We need a cover that closes the side of a small oil-filled gearbox and carries one end of its hollow output shaft. Measure from the gearbox middle, outward along the shaft. The aluminium housing offers a flat seat at 24.5, an 80 H7 bore behind it, and eight tapped M4 holes on an 87.6 circle, the first 22.5 degrees from vertical. The shaft's 55x13 bearing sits from 16.5 to 29.5 with a 0.5 shim outside it, then a 40x7 lip seal ending at 38.5. Customers may hang the whole box from this side: their bracket meets a face at 36.5 and a 60 h8 spigot ending at 39, with M6 screws on a 75 circle at 45 degree steps from vertical. The bearing brings 2.5 kN radially and 520 N outward; hanging adds 40 N·m. Oil reaches about 95 °C and must stay in. Volume is 20,000 a year.

The bearing's radial load has to reach the housing without leaning on the screws, so a 79.97 mm register, 8 mm long, fits the 80 mm bore. The screws hold the thrust, 520 / 8 = 65 N each, and the hanging torque, 40 / (0.0438 x 8) = 114 N each.

At this volume I die cast it in A380, with no undercuts in the casting. Register, bearing seat and seal bore are turned in one chucking so that they share an axis. The flange is an octagon, 88 mm across flats and 5 mm thick, with a screw at each corner where there is most metal. Cored wells sink the screw heads below the bracket's face.

An O-ring seals in the register. Its groove root is 76.8 mm, leaving a 1.6 mm gap for a 2 mm cord: 20 per cent squeeze. A cored ring 7 mm deep leaves about 3 mm round the bearing seat and avoids a thick lump. The M6 holes are blind, so they open no path for oil.

CAD program (FreeCAD, mm):

```python
"""Side cover. Z runs outward along the shaft from the gearbox middle; X is vertical when the gearbox stands."""

import FreeCAD as App
import Part
from FreeCAD import Vector
from math import acos, asin, cos, degrees, radians, sin, sqrt, tan

DRAFT = 2
CORE_DRAFT = 3
BORE_DRAFT = 1.5
CAST_R = 1
CORE_R = 1.7
FACE_X, SPIGOT_X, SPIGOT_D, DRUM_X, DRUM_R = 36.5, 39, 60, 33.5, 43.2
LOBES, STAR_R, VALLEY_R, LOBE_W, VALLEY_ANGLE, FLANK_R = 8, 43, 39, 13, 3.2, 12
SIDE_PCD, SIDE_M, SIDE_THREAD, SIDE_DRILLED = 75, 6, 8, 10
KIDNEY_WALL, KIDNEY_ANGLE, KIDNEY_DEEP = 2, 13.5, 9.5
MOAT_RS, MOAT_DEEP = (23.5, 27.8), 5
SEAT_X, COVER_T, COVER_AF, COVER_CORNER = 24.5, 5, 88, 4
SCREW_R = 43.8
SCREW_CLEAR = 4.5
SCREW_ROOM = 8.5
REGISTER_D = 80
REGISTER_PLAY = 0.03
ORING_X = 21
GLAND_D = 76.8
GLAND_W = 2.65
COVER_HOLLOW = (30.5, 35.5)
HOLLOW_DEEP = 7
PITCH = {4: 0.7, 6: 1, 8: 1}
WHEEL_BEARING = (30, 55, 13)  # 6006
OUTPUT_SEAL = (30, 40, 7)
WHEEL_SHIM = (45, 54.9, 0.5)
BEARING_X = 16.5
END_PLAY = 0.02
RELIEF_D = 48
RELIEF_DEEP = 1
LEAD_IN = 0.5
SLIP = 0.01
WHEEL_SEAT = WHEEL_BEARING[1] + SLIP  # H7: the outer ring slides
TRACK_X = BEARING_X + WHEEL_BEARING[2]
SHOULDER_X = TRACK_X + END_PLAY + WHEEL_SHIM[2]
EDGE = 0.5
ORIGIN, UP = Vector(0, 0, 0), Vector(0, 0, 1)


def polar(r, angle):
    return Vector(r * cos(radians(angle)), r * sin(radians(angle)), 0)


SIDE_HOLES = [polar(SIDE_PCD / 2, k * 360 / LOBES) for k in range(LOBES)]
SCREW_HOLES = [polar(SCREW_R, (k + 0.5) * 360 / LOBES) for k in range(LOBES)]


def line(start, end):
    return Part.LineSegment(start, end).toShape()


def arc(centre, start, end):
    """The short arc between two points about a centre."""
    middle = (start + end) * 0.5 - centre
    middle.normalize()
    return Part.Arc(start, centre + middle * (start - centre).Length, end).toShape()


def turned(profile):
    """A profile of (radius, height) revolved about the Z axis."""
    points = [Vector(r, 0, z) for r, z in profile]
    return Part.Face(Part.makePolygon(points + points[:1])).revolve(ORIGIN, UP, 360)


def drafted(outline, height, angle):
    """An outline raised from the XY plane, narrowing by its draft."""
    top = outline(height * tan(radians(angle))).translated(UP * height)
    return Part.makeLoft([outline(0), top], True, True)


def tapped(size, thread, drilled):
    """A blind tapped hole that ends in the drill's point."""
    r = (size - PITCH[size]) / 2
    return turned([(0, 0), (size / 2, 0), (size / 2, -thread), (r, -thread), (r, -drilled), (0, -drilled - r * tan(radians(20)))])


def pin_core(mouth, depth):
    """A cast round hole with draft."""
    return Part.makeCone(mouth / 2, mouth / 2 - depth * tan(radians(CORE_DRAFT)), depth, ORIGIN, -UP)


def ring_core(radii, mouth, floor):
    """A cast ring groove with draft and a rounded floor."""
    lean = abs(mouth - floor) * tan(radians(CORE_DRAFT))
    core = turned([(radii[0], mouth), (radii[1], mouth), (radii[1] - lean, floor), (radii[0] + lean, floor)])
    return core.makeFillet(CAST_R, [e for e in core.Edges if abs(e.CenterOfMass.z - floor) < 0.01])


def octagon(inset):
    """Outline of the cover, moved inwards by the inset."""
    half = 180 / LOBES
    r = COVER_CORNER - inset
    corners = []
    for k in range(LOBES):
        angle = (2 * k + 1) * half
        centre = polar((COVER_AF / 2 - COVER_CORNER) / cos(radians(half)), angle)
        corners.append(arc(centre, centre + polar(r, angle - half), centre + polar(r, angle + half)))
    edges = []
    for k, corner in enumerate(corners):
        following = corners[(k + 1) % LOBES]
        edges += [corner, line(corner.Vertexes[-1].Point, following.Vertexes[0].Point)]
    return Part.Wire(edges)


def star(inset):
    """Outline of the lobed mounting face, moved inwards by the inset."""
    tip, valley = degrees(asin(LOBE_W / 2 / STAR_R)), 180 / LOBES - VALLEY_ANGLE
    start, end = polar(STAR_R, tip), polar(VALLEY_R, valley)
    chord = end - start
    out = Vector(chord.y, -chord.x, 0)
    out.normalize()
    flank = (start + end) * 0.5 + out * sqrt(FLANK_R**2 - (chord.Length / 2) ** 2)
    flank_at, flank_angle = flank.Length, degrees(asin(flank.y / flank.Length))

    def corner(r):
        """Angle at which a flank meets a circle about the axis."""
        return flank_angle - degrees(acos((r**2 + flank_at**2 - (FLANK_R + inset) ** 2) / (2 * r * flank_at)))

    tip_r, valley_r = STAR_R - inset, VALLEY_R - inset
    tip, valley = corner(tip_r), corner(valley_r)
    pitch = 360 / LOBES
    edges = []
    for k in range(LOBES):
        a = k * pitch
        edges += [
            arc(polar(flank_at, a - flank_angle), polar(valley_r, a - valley), polar(tip_r, a - tip)),
            arc(ORIGIN, polar(tip_r, a - tip), polar(tip_r, a + tip)),
            arc(polar(flank_at, a + flank_angle), polar(tip_r, a + tip), polar(valley_r, a + valley)),
            arc(ORIGIN, polar(valley_r, a + valley), polar(valley_r, a + pitch - valley)),
        ]
    return Part.Wire(edges)


def kidney(inset):
    """Outline of a pocket with rounded corners, moved inwards by the inset."""
    r = CORE_R - inset
    along, across = polar(1, KIDNEY_ANGLE), polar(1, KIDNEY_ANGLE - 90)
    inner = SPIGOT_D / 2 + KIDNEY_WALL
    # the outer wall bends towards the axis
    end = polar(VALLEY_R, KIDNEY_ANGLE)
    sagitta = end.x - (VALLEY_R - KIDNEY_WALL)
    outer = (end.y**2 + sagitta**2) / (2 * sagitta)
    far = Vector(VALLEY_R - KIDNEY_WALL + outer, 0, 0)
    # centres of the corner radii
    c1 = across * CORE_R + along * sqrt((inner + CORE_R) ** 2 - CORE_R**2)
    c2 = across * CORE_R + along * (far.dot(along) - sqrt((outer + CORE_R) ** 2 - (far.dot(across) - CORE_R) ** 2))
    p1 = c1 * ((inner + inset) / (inner + CORE_R))
    p2 = c1 - across * r
    p3 = c2 - across * r
    p4 = c2 + (far - c2) * (r / (outer + CORE_R))
    m1, m2, q1, q2, q3, q4 = [Vector(p.x, -p.y, 0) for p in (c1, c2, p1, p2, p3, p4)]
    return Part.Wire([
        arc(ORIGIN, q1, p1), arc(c1, p1, p2), line(p2, p3), arc(c2, p3, p4),
        arc(far, p4, q4), arc(m2, q4, q3), line(q3, q2), arc(m1, q2, q1),
    ])


def side_face(start):
    """Drum, lobed mounting face and spigot."""
    drum = Part.makeCone(DRUM_R + (DRUM_X - start) * tan(radians(BORE_DRAFT)), DRUM_R, DRUM_X - start, UP * start)
    face = drafted(star, FACE_X - DRUM_X, DRAFT).translated(UP * DRUM_X)
    spigot = Part.makeCylinder(SPIGOT_D / 2, SPIGOT_X - FACE_X, UP * FACE_X)
    side = drum.multiFuse([face, spigot]).removeSplitter()
    pocket = drafted(kidney, KIDNEY_DEEP, CORE_DRAFT).rotated(ORIGIN, Vector(1, 0, 0), 180).translated(UP * FACE_X)
    pockets = [pocket.rotated(ORIGIN, UP, (k + 0.5) * 360 / LOBES) for k in range(LOBES)]
    return side.cut(pockets + [ring_core(MOAT_RS, SPIGOT_X, SPIGOT_X - MOAT_DEEP)])


def output_bore():
    """Profile of the 6006 seat, the relief for its inner ring and the seal bore."""
    seat, seal, step = WHEEL_SEAT / 2, OUTPUT_SEAL[1] / 2, SHOULDER_X + RELIEF_DEEP
    return [(0, BEARING_X), (seat + LEAD_IN, BEARING_X), (seat, BEARING_X + LEAD_IN), (seat, SHOULDER_X), (RELIEF_D / 2, SHOULDER_X),
            (RELIEF_D / 2, step), (seal, step), (seal, SPIGOT_X - LEAD_IN), (seal + LEAD_IN, SPIGOT_X), (0, SPIGOT_X)]


def cover_body():
    """The cover before it is bored."""
    plate = drafted(octagon, COVER_T, DRAFT).translated(UP * SEAT_X)
    register = Part.makeCylinder((REGISTER_D - REGISTER_PLAY) / 2, SEAT_X - BEARING_X, UP * BEARING_X)
    body = plate.multiFuse([side_face(SEAT_X + COVER_T), register]).removeSplitter()
    pin = pin_core(SCREW_ROOM, SPIGOT_X - SEAT_X - COVER_T)
    cores = [pin.translated(p + UP * SPIGOT_X) for p in SCREW_HOLES]
    cores.append(ring_core(COVER_HOLLOW, BEARING_X, BEARING_X + HOLLOW_DEEP))
    return body.cut(cores).removeSplitter()


cover = cover_body()
rim = max([e for e in cover.Edges if abs(e.CenterOfMass.z - BEARING_X) < 0.01], key=lambda e: e.Length)
cover = cover.makeChamfer(EDGE, [rim])
cover = cover.cut(turned(output_bore()))

gland_base = UP * (ORING_X - GLAND_W / 2)
gland = Part.makeCylinder(REGISTER_D / 2, GLAND_W, gland_base).cut(Part.makeCylinder(GLAND_D / 2, GLAND_W, gland_base))
cover = cover.cut(gland)

holes = [Part.makeCylinder(SCREW_CLEAR / 2, COVER_T, p + UP * SEAT_X) for p in SCREW_HOLES]
thread = tapped(SIDE_M, SIDE_THREAD, SIDE_DRILLED)
holes += [thread.translated(p + UP * FACE_X) for p in SIDE_HOLES]

result = cover.cut(holes).removeSplitter()
Part.show(result)
```
